Please design the cover that closes the underside of a gauge housing, round the 29.95 mm sensor tube that passes up through it. Heights are from the lower end of the 43 mm metal sleeve it is screwed to. Seen from below, the sleeve has M2.5 threads at x, y = 16.0, -9.25 and -16.0, 9.25.

The housing above is 67 mm wide, its half depth bowing from 20 mm at the sides to 24.5 mm in the middle. Its lower edge slopes: 8.6 mm up at the -x side, 3.4 mm at the +x side. An M5 set screw points out toward -x, 5 mm up, its end 30 mm from the tube's axis, and must be reached and removed with the cover on. Only hands load it. A 2.5 mm probe may not enter. Indoors up to 50 C; 2,000 a year.

The cover carries nothing, so it is a thin tray, moulded in PC-ABS with 1.5 mm walls and 1 degree of draft. Bent sheet could not follow the bowed outline and sloping edge in one piece.

Its floor lies flat on the sleeve, held by two screws through 2.7 mm holes. The 31 mm centre hole leaves about 0.5 mm round the tube. The rim follows the housing's slope and stops 0.3 mm short of it, so the cover seats on the sleeve alone and the gap is far below 2.5 mm.

The wall is about 9.8 mm high at the -x side and 4.6 mm at the other. The high side is where the set screw comes out, so its 5.8 mm passage lies wholly in the cover and the housing needs no cut. The passage is a notch open to the rim: the mould's core forms it directly, where a closed hole would need a slide. Only the screw's end, about 2 mm behind the wall, blocks it, so the probe still has to be tried there.

The model, in FreeCAD:

```python
"""Bottom cap, drawn upside down: -z is up in the gauge, and x and y are as seen from below.

z = 0 is its outer face, 1.5 mm below the sleeve's lower end.
"""

import FreeCAD as App
import Part
from FreeCAD import Vector
from math import atan2, cos, degrees, radians, sin, sqrt, tan

LOCK_H = 6.5
WIDTH = 67
BOTTOM_WALL = 1.5
CAP_BOW = (19.3, 24)
SEAM = 0.3
BOTTOM_H = 7.5
BOTTOM_SLOPE = 4.5
DRAFT, CAP_CORNER = 1, 0.5
INNER_R = 0.5
LOCK_NOTCH = 5.8
SLEEVE_BORE = 30
SLEEVE_SCREW_R = 18.5
SLEEVE_CLEAR = 2.7
SLEEVE_SCREW_ANGLE = 30
SIDES = (-1, 1)
Z = Vector(0, 0, 1)


def on_circle(radius, count, start=0):
    return [(radius * cos(a), radius * sin(a)) for a in (radians(start + 360 * k / count) for k in range(count))]


SLEEVE_SCREWS = [at for s in SIDES for at in on_circle(SLEEVE_SCREW_R, 2, s * SLEEVE_SCREW_ANGLE)]
BOTTOM_SCREWS = SLEEVE_SCREWS[:2]  # seen from below


def barrel(bow, inset, corner, z):
    """The cover's outline, a little inside the housing's: flat sides, bowed front and back."""
    side, middle = bow
    rise = middle - side
    radius = ((WIDTH / 2) ** 2 + rise**2) / (2 * rise)
    center = middle - radius
    x, radius = WIDTH / 2 - inset, radius - inset
    # centre of the corner rounding, and the angle at which it meets the bow
    cx = x - corner
    reach = sqrt((radius - corner) ** 2 - cx**2)
    cy = center + reach
    a = degrees(atan2(reach, cx))
    edges = []
    for s, turn in ((1, 0), (-1, 180)):
        edges += [
            Part.makeLine(Vector(s * x, -s * cy, z), Vector(s * x, s * cy, z)),
            Part.makeCircle(corner, Vector(s * cx, s * cy, z), Z, turn, turn + a),
            Part.makeCircle(radius, Vector(0, s * center, z), Z, turn + a, turn + 180 - a),
            Part.makeCircle(corner, Vector(-s * cx, s * cy, z), Z, turn + 180 - a, turn + 180),
        ]
    return Part.Wire(edges)


def drafted(bow, inset, corner, bottom, top):
    """A solid barrel that narrows toward the top by the draft angle."""
    d = (top - bottom) * tan(radians(DRAFT))
    return Part.makeLoft([barrel(bow, inset, corner, bottom), barrel(bow, inset + d, corner - d, top)], True, True)


def cap_rim(height, slope):
    """The slanted plane of the cap's rim; its closed face is z = 0."""
    return App.Placement(Vector(0, 0, -height), App.Rotation(Vector(0, 1, 0), -slope))


def cap(height, slope, wall):
    """A wedge-shaped tray, open toward -z."""
    deep = height + WIDTH / 2 * tan(radians(slope)) + 0.5
    outer = drafted(CAP_BOW, 0, CAP_CORNER, -deep, 0)
    room = drafted(CAP_BOW, wall, 2 * INNER_R, -deep, -wall)
    floor_edges = [e for e in room.Edges if e.BoundBox.ZMin > -wall - 0.01]
    room = room.makeFillet(INNER_R, floor_edges)
    below = Part.makeBox(2 * WIDTH, 2 * WIDTH, WIDTH, Vector(-WIDTH, -WIDTH, -WIDTH))
    below = below.transformed(cap_rim(height, slope).toMatrix())
    return outer.cut(room).cut(below)


def lock_notch():
    """The lock screw's way through the bottom cap, open toward the rim"""
    x, r = -WIDTH / 2 - 2 * BOTTOM_WALL, LOCK_NOTCH / 2
    low_left, low_right = Vector(x, -r, -3 * LOCK_H), Vector(x, r, -3 * LOCK_H)
    left, right = Vector(x, -r, -LOCK_H), Vector(x, r, -LOCK_H)
    outline = Part.Wire([
        Part.makeLine(low_left, low_right),
        Part.makeLine(low_right, right),
        Part.Arc(right, Vector(x, 0, -LOCK_H + r), left).toShape(),
        Part.makeLine(left, low_left),
    ])
    return Part.Face(outline).extrude(Vector(4 * BOTTOM_WALL, 0, 0))


def hole(radius, x=0, y=0):
    return Part.makeCylinder(radius, 2 * WIDTH, Vector(x, y, -WIDTH))


tray, notch = cap(BOTTOM_H - SEAM, BOTTOM_SLOPE, BOTTOM_WALL), lock_notch()  # a cover only: it stops short of the housing
bottom = tray.cut(hole(SLEEVE_BORE / 2 + 0.5))
for x, y in BOTTOM_SCREWS:
    bottom = bottom.cut(hole(SLEEVE_CLEAR / 2, x, y))
bottom = bottom.cut(notch)

result = bottom
Part.show(result)
```
